Please design the piece that clamps a culture chamber onto a microscope slide and lets it go by hand. Datum: the slide's top face, at the well's centre.

- Slide: 76 x 26 x 1 mm, with at least 18 mm standing free at one end. It draws out that way.
- Chamber: flange 52.4 x 26.2 mm, its top at 2.7 mm. Four rails on its long edges, 9.4 mm long, centred at x = ±7.5, lie between 12.6 and 13.25 mm from the centreline. Hold their tops at 3.3 mm. The wall above stays within 11.75 mm of the centreline.
- A soft gasket presses the glass along a 47.2 x 20.6 mm line and pushes the chamber up with 26 N. The chamber can dip 0.5 mm.
- Keep 46.5 x 19.9 mm clear for viewing from below.
- A lid's skirt, 26.1 mm wide, ends at 6.2 mm.

Closed width is at most 38 mm. Release takes under 20 N, without tools. It is irradiated, stored for three years and used once at 37 °C. We need 300,000 a year.

The clamp must hold for years, then open with a finger, so I mould it in PP with a living hinge along each side. The grade must be one stabilised for radiation: ordinary PP goes on turning brittle in the years after the dose, and the hinge could crack when the flap is opened. Each flap is 35 mm long on a 0.3 mm web: 13 N over 10.5 mm² is 1.2 MPa.

Three legs, 5 mm wide, leave two 10 mm gaps, so the 9.4 mm rails have 0.3 mm of play each way. A hook in each gap bears on its rail. It is set 0.1 mm low, because the load draws it up. Its 0.4 mm barb drops behind the rail, and the barb's 50 degree back lets it ride out when the wing is pushed.

The tray's floor is 1.5 mm thick. The edge of its window, 46.8 x 20.2 mm at the narrowest, supports the glass right under the gasket's line. One end is walled to stop the slide; the other is open.

The flaps are moulded spread by 45 degrees. The tool then reaches the hooks through the gaps between the legs, in a straight pull.

The part in CadQuery (millimetres):

```python
"""Holder. Latched; it leaves the mould with its flaps spread. z = 0 is the floor's underside; the slide's top face, the brief's datum, is at z = 2.5."""

import cadquery as cq
from math import cos, radians, sin, tan

DRAFT = 1
ROOT_R = 0.25
SLIDE_L = 76
SLIDE_T = 1
HOLDER_L, HOLDER_W, HOLDER_H, HOLDER_R = 56, 29.6, 4.5, 1
FLOOR_T = 1.5
BED_W, BED_END = 26.7, 26.4  # takes the 76 x 26 x 1 slide of ISO 8037-1, and pilots the chamber's flange
WINDOW_L, WINDOW_W, WINDOW_R = 47, 20.4, 1  # shows the whole growth area
BAY_L = 37  # room for a flap between the corner walls
FLAP_L = 35
FLAP_OPEN = 45
LIP_Y, LIP_T, LIP_R = 11.9, 0.8, 0.3
WING_Y, WING_Z, WING_T, GRIP_R = 16, 7.2, 1, 0.75  # the wing ends in a round grip
LEGS, LEG_W, LEG_T, NOSE_T = 3, 5, 0.8, 0.3
SILL_T, SILL_H, SILL_TOP = 0.65, 0.6, 0.25
WEB_T, WEB_H = 0.3, 1.5  # living hinge
BARB_H, BARB_NOSE, BARB_ANGLE = 0.4, 0.2, 50  # a flat lead-in, and a sloping back that holds and lets go
LIP_GIVE = 0.1  # the hooks are moulded this much low, and the gasket's load draws them up
FLANGE_H = 2.2
RAIL_W = 26.5
RAIL_T = 0.65
RAIL_H = 0.6
FOOT_GAP = 0.5  # outside the seal: the foot is only the overtravel stop
FOOT_Z = FLOOR_T + SLIDE_T + FOOT_GAP
LIP_Z = FOOT_Z + FLANGE_H + RAIL_H - LIP_GIVE
LEG_Y, LEG_PITCH, RAIL_Y = BED_W / 2, (FLAP_L - LEG_W) / (LEGS - 1), RAIL_W / 2 - RAIL_T
HOOK_L, WEB_Y, SILL_Z = LEG_PITCH - LEG_W, LEG_Y + WEB_T, FLOOR_T + WEB_H
HINGE_Y, HINGE_Z = LEG_Y + WEB_T / 2, FLOOR_T + WEB_H / 2


def down(z):
    """A workplane at height z that faces downward."""
    return cq.Workplane(cq.Plane((0, 0, z), (1, 0, 0), (0, 0, -1)))


def stations(count):
    """Workplanes across a flap, one leg's pitch apart."""
    return [cq.Workplane("YZ").workplane(offset=(i - (count - 1) / 2) * LEG_PITCH) for i in range(count)]


def swung(y, z, angle):
    """A point of the back flap's section, turned outward about its hinge."""
    dy, dz, a = y - HINGE_Y, z - HINGE_Z, radians(angle)
    return HINGE_Y + dy * cos(a) + dz * sin(a), HINGE_Z - dy * sin(a) + dz * cos(a)


def back_flap():
    """Shut. Once it is spread, the slope under each leg's nose stands along the mould's pull."""
    back_y, nose_z, under_z = LEG_Y + LEG_T, LIP_Z + LIP_T - NOSE_T, WING_Z - WING_T / 2
    wing = [(WING_Y, under_z), (WING_Y, under_z + WING_T), (LIP_Y, LIP_Z + LIP_T)]
    leg = [(LIP_Y, nose_z), (LEG_Y, nose_z - (LEG_Y - LIP_Y) * tan(radians(FLAP_OPEN + DRAFT))), (LEG_Y, SILL_Z), (WEB_Y, SILL_Z),
           (back_y, SILL_Z + (LEG_T - WEB_T) / 2), (back_y, LIP_Z + (under_z - LIP_Z) * LEG_T / (WING_Y - LEG_Y))]
    hook = [(LIP_Y, LIP_Z - BARB_NOSE), (RAIL_Y - BARB_H / tan(radians(BARB_ANGLE)), LIP_Z - BARB_H), (RAIL_Y, LIP_Z), (LEG_Y, LIP_Z)]
    flap = cq.Workplane("YZ").center(WING_Y, WING_Z).circle(GRIP_R).extrude(FLAP_L / 2, both=True)
    for count, width, below in ((LEGS, LEG_W, leg), (LEGS - 1, HOOK_L, hook)):
        section = (
            cq.Sketch()
            .polygon([*wing, *below, wing[0]])
            .vertices(cq.selectors.NearestToPointSelector((*wing[-1], 0)))
            .fillet(LIP_R)
            .reset()
        )
        for station in stations(count):
            flap = flap.union(station.placeSketch(section).extrude(width / 2, both=True))
    return flap


spread = 0

flap = back_flap().rotate((0, HINGE_Y, HINGE_Z), (-1, HINGE_Y, HINGE_Z), spread)
sill = [swung(y, z, spread) for y, z in ((WEB_Y, SILL_Z), (LEG_Y + SILL_T, SILL_Z + (SILL_T - WEB_T) / 2),
                                         (LEG_Y + SILL_TOP, SILL_Z + SILL_H), (LEG_Y, SILL_Z + SILL_H), (LEG_Y, SILL_Z))]

# Tray, open at the writing end and at the flaps
holder = (
    cq.Workplane("XY")
    .placeSketch(cq.Sketch().rect(HOLDER_L, HOLDER_W).vertices().fillet(HOLDER_R).reset())
    .extrude(HOLDER_H, taper=DRAFT)
)
bed = (
    down(HOLDER_H)
    .center(BED_END - SLIDE_L / 2, 0)
    .rect(SLIDE_L, BED_W)
    .extrude(HOLDER_H - FLOOR_T, taper=DRAFT)
)
bay = down(HOLDER_H).rect(BAY_L, 2 * HOLDER_W).extrude(HOLDER_H - FLOOR_T, taper=DRAFT)
holder = holder.cut(bed).cut(bay)

# Window and waist
window = (
    down(HOLDER_H)
    .placeSketch(cq.Sketch().rect(WINDOW_L, WINDOW_W).vertices().fillet(WINDOW_R).reset())
    .extrude(HOLDER_H, taper=DRAFT)
)
waist_y = HINGE_Y + HOLDER_W / 2
waist = (
    down(HOLDER_H)
    .pushPoints([(0, -waist_y), (0, waist_y)])
    .rect(BAY_L, HOLDER_W)
    .extrude(HOLDER_H, taper=DRAFT)
)
holder = holder.cut(window).cut(waist)

# The floor's edges, each with its living hinge and sill, and the flaps
web = cq.Sketch().polygon([
    (RAIL_Y, 0), (WEB_Y - FLOOR_T * tan(radians(DRAFT)), 0), (WEB_Y, FLOOR_T),
    *sill, (LEG_Y, FLOOR_T), (RAIL_Y, FLOOR_T), (RAIL_Y, 0),
])
for root in ((LEG_Y, FLOOR_T), sill[0]):
    web = web.vertices(cq.selectors.NearestToPointSelector((*root, 0))).fillet(ROOT_R).reset()
side = cq.Workplane("YZ").placeSketch(web).extrude(FLAP_L / 2, both=True).union(flap)
holder = holder.union(side).union(side.mirror("XZ"))

result = holder
```
